Each battery module has a fold-down front flap, held shut by one M5 screw in each upper corner. Design the piece on the corner post that receives this screw. Left and right should be the same piece.

Datum: the post's inner face, the cabinet's front and the screw's axis. The axis runs front to back, 13 mm from the post. On the flap a sleeve, 10 mm across, surrounds the screw and must stop against your piece 16.5 mm behind the front. A spring of 12.6 mm outside diameter round the sleeve presses there with 13 N.

The post is of 1.5 mm steel sheet, and is coated after welding. The post's face is flat from 3 to 18 mm behind the front. The flap's side rim passes 3 mm from it and ends up to 15 mm behind the front; its upper rim runs over the piece, 15 mm above the axis.

The screw is tightened to 2.5 N m and opened at every service. Dry room. 40,000 a year.

The screw needs a thread behind the flap, but between post and flap there is a gap of only 3 mm. An angle of 2 mm S235 steel fits: one leg lies on the post and leaves the flap 1 mm, and the other reaches 22 mm across behind the side rim. At 40,000 a year it is stamped in a progressive die, and is coated with the housing.

The sheet holds only two and a half turns of M5, so a 6.4 mm hole takes a clinch nut. Sleeve, tab and nut clamp each other directly, and tightening does not bend the tab. Only the spring does: 13 N x 11 mm on a section of 26 x 2 mm gives 8 N/mm2.

The tab is 26 mm high, which leaves 2 mm under the upper rim. Its leg is 9 mm deep, of which the bend takes 4. A tongue 16 mm wide carries it on to 15 mm, so there is flat metal to weld. The tab is symmetrical about the screw and serves both sides.

The part in build123d (millimetres):

```python
"""Screw tab. Only the tongue on its leg shows in the side gap.

The post's face is x = 0, and the screw's axis lies at x = 13, z = 0. The tab's back is y = 0, 18.5 behind the cabinet's front, and +y points to the front.
z points up on the right post and down on the left.
"""

from build123d import *

WIDTH = 650
POST_W = 31
OPENING = WIDTH - 2 * POST_W
FLAP_SCREW_X = 281
TAB_W = 16
TAB_T, TAB_REACH, TAB_LEG, TAB_TONGUE, TAB_BACK_W = 2, 22, 15, 6, 26  # the screw tabs lie in the side gaps and reach round the back of the flap's rim
CLINCH = {3: (4.2, 6.3, 1.5), 4: (5.4, 7.9, 2), 5: (6.4, 8.7, 2), 6: (8.7, 11, 4)}  # hole, body, height


def folded(plane, points, t, radii=None):
    """Section of sheet with bends of those radii, or of t. The points lie on one face; the metal is to their left."""
    path = [Vector(*p) for p in points]
    ways = [(b - a).normalized() for a, b in zip(path, path[1:])]
    lefts = [Vector(-w.Y, w.X) * t for w in ways]
    other = [p + n for p, n in zip(path, [lefts[0], *((a + b) / (1 + a.dot(b) / t**2) for a, b in zip(lefts, lefts[1:])), lefts[-1]])]
    with BuildSketch(plane) as section:
        Polygon(*path, *other[::-1], align=None)
        for k, r in enumerate(radii or [t] * (len(path) - 2), 1):
            outer, inner = (path[k], other[k]) if ways[k - 1].cross(ways[k]).Z > 0 else (other[k], path[k])
            fillet(section.vertices().sort_by_distance(outer)[0], r + t)
            fillet(section.vertices().sort_by_distance(inner)[0], r)
    return section.sketch


def patch(plane, u0, u1, v0, v1):
    """A rectangle between its edges."""
    with BuildSketch(plane) as sketch:
        with Locations(((u0 + u1) / 2, (v0 + v1) / 2)):
            Rectangle(abs(u1 - u0), abs(v1 - v0))
    return sketch.sketch


def holes(plane, points, d):
    with BuildSketch(plane) as sketch:
        with Locations(*points):
            Circle(d / 2)
    return sketch.sketch


def flap_tab(reach, leg, width, t):
    """Angle whose leg is welded to a post's return."""
    with BuildPart() as tab:
        extrude(folded(Plane.XY, [(0, leg), (0, 0), (reach, 0)], t), width / 2, both=True)
        fillet(tab.edges().filter_by(Axis.Y).group_by(Axis.X)[-1] + tab.edges().filter_by(Axis.X).group_by(Axis.Y)[-1], t)
    return tab.part


with BuildPart() as tab:
    add(flap_tab(TAB_REACH, TAB_LEG - TAB_TONGUE, TAB_BACK_W, TAB_T))
    extrude(patch(Plane.YZ, TAB_LEG - TAB_TONGUE, TAB_LEG, -TAB_W / 2, TAB_W / 2), TAB_T)
    fillet(tab.edges().filter_by(Axis.X).group_by(Axis.Y)[-1], TAB_T)
    extrude(holes(Plane.XZ, [(OPENING / 2 - FLAP_SCREW_X, 0)], CLINCH[5][0]), -TAB_T, mode=Mode.SUBTRACT)

result = tab.part
```
